A belt drive at the end of a milling drum runs in a welded housing. Your part is the housing's outer wall, which ploughs through soil and stones.

From the drum's axis (rearward, up), the housing's rim runs through (720, 800), (-410, 800), (-1027, 245), (-518, -320), (440, -320), (590, -190) and (720, -190). The wall is welded to it.

Inside are a pulley at (0, 0), with the belt's back at 253 radius, and a motor plate 230 long and 390 high, centred on (559, 503). Both must come out sideways without cutting a weld.

A flat 10 mm cover of about 70 kg closes the way out. It is drilled to your pattern, sealed with liquid gasket, and has to stay up by itself while its fasteners are out. Eight walls a year.

The rim gives the outline, so what is left is the opening. It is a six-sided window from -270 to 680 along and -270 to 745 up, with 30 mm corner radii. The belt's back clears it by 17 mm in front, and the motor plate passes its rear edge with 6 mm to spare. Its long sloping sides run along the belt, and leave wall that a rectangle would cut away.

The wall is cut from 12 mm S355 plate, which welds to the rim and gives M10 threads 1.2 diameters. Twelve tapped holes stand round the window, never more than 392 mm apart; the liquid gasket fills what the cover doesn't close between them.

Two M12 holes, at (360, 766) and (-157, 347), take pegs. The 70 kg cover hangs on them once its bolts are out, so nobody has to hold it while working on the last one.

CAD program (CadQuery, mm):

```python
"""Case wall."""

import math
import cadquery as cq


def sin(degrees):
    return math.sin(math.radians(degrees))


def cos(degrees):
    return math.cos(math.radians(degrees))


def polar(radius, angle, at=(0, 0)):
    return (at[0] + radius * cos(angle), at[1] + radius * sin(angle))


CASE_T = 12
BOX_REAR = 720
CASE_TOP = 800
CASE_BOTTOM = -320
REAR_BOTTOM = -190
ROOF_V = 630
ROOF_T = 30
KNUCKLE_D = 90
HINGE = (-620, ROOF_V + ROOF_T + KNUCKLE_D / 2)
FLAP_T = 25
SLOPE = 42  # degrees, of the rim's sloping front


def slope(along, depth=0):
    """A point on the rim's sloping front: so far down it, counted from abreast of HINGE, and so far square under it."""
    return polar(KNUCKLE_D / 2 + FLAP_T + depth, SLOPE - 90, polar(along, SLOPE + 180, HINGE))


NOSE_S = 610
UPPER_RIM = [(BOX_REAR, CASE_TOP), slope((slope(0)[1] - CASE_TOP) / sin(SLOPE)), slope(NOSE_S)]
LOWER_RIM = [slope(NOSE_S, 235), slope(NOSE_S, (slope(NOSE_S)[1] - CASE_BOTTOM) / cos(SLOPE)), (440, CASE_BOTTOM), (590, REAR_BOTTOM), (BOX_REAR, REAR_BOTTOM)]
BELT_OPENING = [(-270, -270), (270, -270), (680, 180), (680, 745), (260, 745), (-270, 200)]
BELT_COVER_BOLTS = [(-285, -285), (0, -290), (275, -290), (490, -62), (700, 172), (700, 470), (695, 765), (475, 766), (252, 766), (-22, 486), (-292, 208), (-292, -40)]
COVER_PEGS = [(360, 766), (-157, 347)]


def make_case_wall():
    opening = (
        cq.Workplane("XY")
        .polyline(BELT_OPENING).close()
        .extrude(CASE_T)
        .edges("|Z").fillet(30)
    )
    return (
        cq.Workplane("XY")
        .polyline(UPPER_RIM + LOWER_RIM[1:]).close()
        .extrude(CASE_T)
        .cut(opening)
        .faces(">Z").workplane(origin=(0, 0, CASE_T))
        .pushPoints(BELT_COVER_BOLTS).hole(10)
        .pushPoints(COVER_PEGS).hole(12)
    )


result = make_case_wall()
```
